Strip heaters warm the side walls of a stainless vacuum chamber, but stainless hardly spreads heat. This part lies under the upper half of one heater and should lead heat over the side wall and on to the roof. The same part also serves three other, symmetrical places, so we need 1,600 a year.

Datum: the heater's centre on the chamber axis; x along the chamber, y to the wall, z up. Wall and roof faces are at y 155.5 and z 155.5, with a 6 mm outer corner radius.

- Heater: 64 mm along x, up to z 120, 275 W in all, clamped on the M6 wall stud at x 0, z 90.
- At two of the places, another M6 wall stud at x -60, z 60 clamps a sensor.
- M6 roof stud: x 0, y 65. All studs are already welded on.
- At the other two, a 16 mm pipe collar on the wall at x -60, z 0.
- Free along x from -75 to 40; a mirrored part begins below z 0. On the roof, stay outside y 40.

Up to 270 °C.

Aluminium 1050 conducts about fourteen times as well as stainless steel, so 3 mm of it carries as much heat sideways as 42 mm of chamber wall. It is soft and folds readily: laser-cut, one bend.

The angle is 108 mm along the chamber, against the heater's 64 mm. Its wall leg runs from z 1 to the corner, and its wing lies on the roof in to y 45.

The studs decide the openings. The part goes on from the side, so the two wall studs pass through round holes, but the roof stud stands across that path. The wing therefore has an open slot, 9 mm wide. The wall holes are 10 mm: aluminium grows about 0.3 mm more than steel over the leg's length, and the room round each stud lets it slide.

A notch of 25 x 12 mm at the lower corner clears the pipe's collar.

The part in OpenSCAD (millimetres):

```openscad
// Right spreader.

$fn = 96;

HALF = 152.5;
WALL = 3;
OUTER = HALF + WALL;
HEATER_X = [128, 408];
SPREADER_T = 3;
SPREADER_X = [-72, 36];  // along x from its heater
WING_Y = 45;  // its wing on roof or floor ends here
WING_STUD = 65;
BRACE_STUD = 90;
SENSOR_X = 452;
SENSOR_Z = 60;
EAR = 16;

eps = 0.01;
mid = OUTER + SPREADER_T / 2;

// The space inside the angle, up to the centre of its bend.
module core() {
    bend = mid - 1.5 * SPREADER_T;
    translate([-bend, 0]) square(bend);
}

// Section of the sheet, bent at an inner radius of its thickness.
module angle_profile() {
    outside = OUTER + SPREADER_T;
    intersection() {
        difference() {
            offset(r = 2 * SPREADER_T) core();
            offset(r = SPREADER_T) core();
        }
        translate([-outside, 1]) square([outside - WING_Y, outside - 1]);
    }
}

// Hole through the upright sheet.
module pierce(x, z, d) {
    translate([x, -mid, z])
        rotate([90, 0, 0])
            cylinder(d = d, h = 14, center = true);
}

// An aluminium angle under half a heater; it leads the heat over the wall and round the corner.
module left_spreader() {
    difference() {
        translate([SPREADER_X[0], 0, 0])
            rotate([90, 0, 90])
                linear_extrude(SPREADER_X[1] - SPREADER_X[0])
                    angle_profile();

        pierce(0, BRACE_STUD, 10);
        pierce(HEATER_X[1] - SENSOR_X - EAR, SENSOR_Z, 10);

        // round the port pipe
        translate([SPREADER_X[0], -OUTER + eps, 0])
            rotate([90, 0, 0])
                linear_extrude(SPREADER_T + 2 * eps)
                    offset(r = 5)
                        square([50 - 2 * 5, 26 - 2 * 5], center = true);

        // open, so that it slides on from the side
        translate([0, -WING_Y, OUTER - eps])
            linear_extrude(SPREADER_T + 2 * eps)
                hull()
                    for (s = [-1, 1])
                        translate([0, s * (WING_STUD - WING_Y + 2)])
                            circle(d = 9);
    }
}

mirror([0, 1, 0]) left_spreader();
```
